Needed: the cylinder of a small double-acting gripper, 3,000 a year, as light as practical. Datum: centre of the joint face, Z toward the jaws.
- Housing above: 32 × 22 mm, spigot 15.97 mm in diameter reaching z −3, O-ring 16 × 1 round it.
- Bronze piston 15.93 × 5 mm with a rubber ring; it travels from the spigot down to z −12 and presses sideways with up to 90 N.
- Air at 2 to 8 bar; 4 mm stroke in 0.02 s without outside throttles.
- M5 fittings on the −X face: 4 mm stud, 8 mm hexagon. Alternatively, air through the base by M3 ports, plugged when unused with M3 × 6 dog-point set screws.
- M2.5 × 16 screws from the base at (8.6, −7.9) and (−8.2, 7.9); 2.5 mm dowel at (−8.6, −7.9).
- Carrier: M3 at (7.5, 7.5) and (−7.5, −7.5), with 5 mm sleeves.
- Switch clamp on +X: M3 at y 0, 1.8 mm pip at y 5, both z −3.3.
- Height along Z up to 20 mm.

Low mass points to aluminium. I mill 7075 from bar, hard anodise it and polish the bore, so that rubber and bronze can both run on it. A bore 12 mm deep in a 15 mm block leaves a 3 mm floor, and the wall on the broad sides is 3 mm too. Beside the joint's O-ring it is down to 1.7 mm, where 8 bar gives 0.8 × 9.3/1.7 = 4.4 MPa. Behind the clamp's thread 0.8 mm remains.

The M5 ports sit diagonally. The lower one is 4.7 mm from the base, because the hexagon's corners reach 4.6 mm. Each chamber has one 0.7 mm passage, which is its fixed throttle. The base ports join the M5 ports ahead of these passages, so both ways of feeding give the same speed. The upper passage opens into a shallow flute with a 30° ramp, which keeps its edge away from the piston ring during fitting.

The model, in CadQuery:

```python
"""Cylinder block."""

import math
import cadquery as cq

WIDTH, DEPTH = 32, 22
BLOCK_H = 15
CORNER = 0.8  # chamfer on the four long corners
END_BREAK, SEAM_BREAK = 0.3, 0.2
LEAD_IN = 0.3
STROKE = 4  # of the piston, and of each jaw
TAP_DRILL = {2.5: 2.05, 3: 2.5, 4: 3.3, 5: 4.2}
THREAD_LEAD = 0.3  # countersink, over the thread's diameter
DRILL_POINT, FLAT_POINT = 140, 180
BORE = 16
SPIGOT_L = 3
PISTON_H = 5
BORE_DEPTH = SPIGOT_L + PISTON_H + STROKE
JOINT_GROOVE_D = 18.6
JOINT_GROOVE_H = 0.8
SEAL_LEAD_ANGLE = 30
SEAL_SLOPE = math.tan(math.radians(SEAL_LEAD_ANGLE))
SEAL_LEAD_L = LEAD_IN / SEAL_SLOPE
PORT_M, PORT_THREAD, PORT_DRILLED, PORT_SINK = 5, 4.5, 5.7, 5.3
PORT_Y, PORT_TO_BASE, PORT_TO_JOINT = 5.5, 4.7, 4.5  # the hexagon's corners clear the base, and each gasket has a flat of 8.6 or more
CLOSE_PORT, OPEN_PORT = (-PORT_Y, PORT_TO_BASE - BLOCK_H), (PORT_Y, -PORT_TO_JOINT)  # y, z
PASSAGE, PASSAGE_L = 0.7, 10.6  # each chamber's only way in and out: a fixed throttle that sets the jaws' speed
CLOSE_PASSAGE, OPEN_PASSAGE = (-4.9, -11.55), (4.9, -3.15)  # y, z; the piston seal's groove stops short of both
FLUTE_D, FLUTE_DEPTH, FLUTE_L = 8, 0.4, 3.85  # sets the opening passage's mouth back from the piston seal as it is fitted, and ends in a ramp
FLUTE_ANGLE = 180 - math.degrees(math.asin(OPEN_PASSAGE[0] / (BORE / 2 + FLUTE_DEPTH)))
FLUTE_R = BORE / 2 + FLUTE_DEPTH - FLUTE_D / 2
FEED_M, FEED_THREAD, FEED_DRILLED = 3, 5.6, 6.4  # blind, and outside the bore: each plug seats on the floor of its hole, the longest still under the base
CLOSE_FEED, OPEN_FEED = (-10.3, -2.5), (-11.2, 4.1)  # x, y; each has a flat land for a 3 x 1 O-ring
RISER_D, RISER_L = 1.2, BLOCK_H - PORT_TO_JOINT
BODY_X = 8.6
BODY_X_BY_PORT = 8.2
BODY_Y = 7.9
BODY_SCREWS = [(BODY_X, -BODY_Y), (-BODY_X_BY_PORT, BODY_Y)]
BODY_HOLE = 2.7
BODY_HEAD_HOLE = 4.7
BODY_HEAD_DEPTH = 2.7
DOWEL_AT = (-BODY_X, -BODY_Y)
DOWEL_D = 2.5
DOWEL_TIGHT = DOWEL_D - 0.02
DOWEL_DRILLED = 4.2
BASE_PITCH, BASE_M, BASE_THREAD, BASE_DRILLED = 15, 3, 6.5, 7.5
BASE_HOLES = [(s * BASE_PITCH / 2, s * BASE_PITCH / 2) for s in (-1, 1)]
SLEEVE_D, SLEEVE_DEPTH = 5, 2  # H7 seat for a 5 mm centring sleeve
CLAMP_Z = -3.3
CLAMP_M = 3
CLAMP_THREAD, CLAMP_DRILLED = 5.9, 6.7
PIP_Y = 5
PIP_HOLE = 2
PIP_DRILLED = 1.5


def drilled(d, depth, thread=0, thread_depth=0, sink=0, angle=DRILL_POINT):
    """The room of a drilled hole that runs down from the origin, with its point, its thread and a 90 degree countersink."""
    point = d / 2 * math.tan(math.radians(90 - angle / 2))
    r = (thread or d) / 2
    mouth = [(sink / 2, 0), (r, r - sink / 2)] if sink else [(r, 0)]
    step = [(r, -thread_depth), (d / 2, -thread_depth)] if thread else []
    profile = [(0, 0), *mouth, *step, (d / 2, -depth), (0, -depth - point)]
    return cq.Workplane("XZ").polyline(profile).close().revolve(360, (0, 0), (0, 1)).val()


def tapped(m, thread_depth, depth, sink=0, angle=DRILL_POINT):
    return drilled(TAP_DRILL[m], depth, m, thread_depth, sink or m + THREAD_LEAD, angle)


def mouth(at, outward):
    """The place of a hole that starts at this point of a face."""
    return cq.Location(cq.Plane(origin=at, normal=outward))


port_hole = tapped(PORT_M, PORT_THREAD, PORT_DRILLED, PORT_SINK, FLAT_POINT)
flute = drilled(FLUTE_D, FLUTE_L, angle=2 * SEAL_LEAD_ANGLE)
passage = drilled(PASSAGE, PASSAGE_L)
riser = drilled(RISER_D, RISER_L)
feed_hole = tapped(FEED_M, FEED_THREAD, FEED_DRILLED, angle=FLAT_POINT)
base_hole = tapped(BASE_M, BASE_THREAD, BASE_DRILLED)
sleeve_seat = drilled(SLEEVE_D, SLEEVE_DEPTH, sink=SLEEVE_D + 2 * SEAM_BREAK, angle=FLAT_POINT)
dowel_hole = drilled(DOWEL_TIGHT, DOWEL_DRILLED, sink=DOWEL_D + 2 * LEAD_IN)
clamp_hole = tapped(CLAMP_M, CLAMP_THREAD, CLAMP_DRILLED)
pip_hole = drilled(PIP_HOLE, PIP_DRILLED)
base = lambda x, y: mouth((x, y, -BLOCK_H), (0, 0, -1))
side = lambda y, z: mouth((-WIDTH / 2, y, z), (-1, 0, 0))

block = (
    cq.Workplane("XY")
    .rect(WIDTH, DEPTH)
    .extrude(-BLOCK_H)
    .edges("|Z")
    .chamfer(CORNER)
    .faces(">Z")
    .edges()
    .chamfer(SEAM_BREAK)
    .faces("<Z")
    .edges()
    .chamfer(END_BREAK)
)

# Bore, with the seat of the joint O-ring and a lead-in for the piston seal
bore = (
    cq.Workplane("XZ")
    .polyline([
        (0, 0),
        (JOINT_GROOVE_D / 2, 0),
        (JOINT_GROOVE_D / 2, -JOINT_GROOVE_H),
        (BORE / 2 + LEAD_IN, -JOINT_GROOVE_H),
        (BORE / 2, -JOINT_GROOVE_H - SEAL_LEAD_L),
        (BORE / 2, -BORE_DEPTH),
        (0, -BORE_DEPTH),
    ])
    .close()
    .revolve(360, (0, 0), (0, 1))
)
block = block.cut(bore)

# Flute for the opening passage
block = block.cut(flute.moved(cq.Location((0, 0, 0), (0, 0, 1), FLUTE_ANGLE) * cq.Location((FLUTE_R, 0, 0))))

# Side ports for M5 push-in fittings, each with its passage into the bore
for at in (CLOSE_PORT, OPEN_PORT):
    block = block.cut(port_hole.moved(side(*at)))
for at in (CLOSE_PASSAGE, OPEN_PASSAGE):
    block = block.cut(passage.moved(side(*at)))

# Hose-free ports, both ahead of the throttles: one cuts into the closing port behind the fitting's stud, one rises to the opening port
for at in (CLOSE_FEED, OPEN_FEED):
    block = block.cut(feed_hole.moved(base(*at)))
block = block.cut(riser.moved(base(*OPEN_FEED)))

# Body screws, base mounting and dowel
screws = cq.Workplane("XY", origin=(0, 0, -BLOCK_H)).pushPoints(BODY_SCREWS)
block = block.cut(screws.circle(BODY_HOLE / 2).extrude(BLOCK_H))
block = block.cut(screws.circle(BODY_HEAD_HOLE / 2).extrude(BODY_HEAD_DEPTH))
for at in BASE_HOLES:
    block = block.cut(base_hole.moved(base(*at))).cut(sleeve_seat.moved(base(*at)))
block = block.cut(dowel_hole.moved(cq.Location((*DOWEL_AT, 0))))

# Seat of the switch clamp
block = block.cut(clamp_hole.moved(mouth((WIDTH / 2, 0, CLAMP_Z), (1, 0, 0))))
block = block.cut(pip_hole.moved(mouth((WIDTH / 2, PIP_Y, CLAMP_Z), (1, 0, 0))))

result = block
```
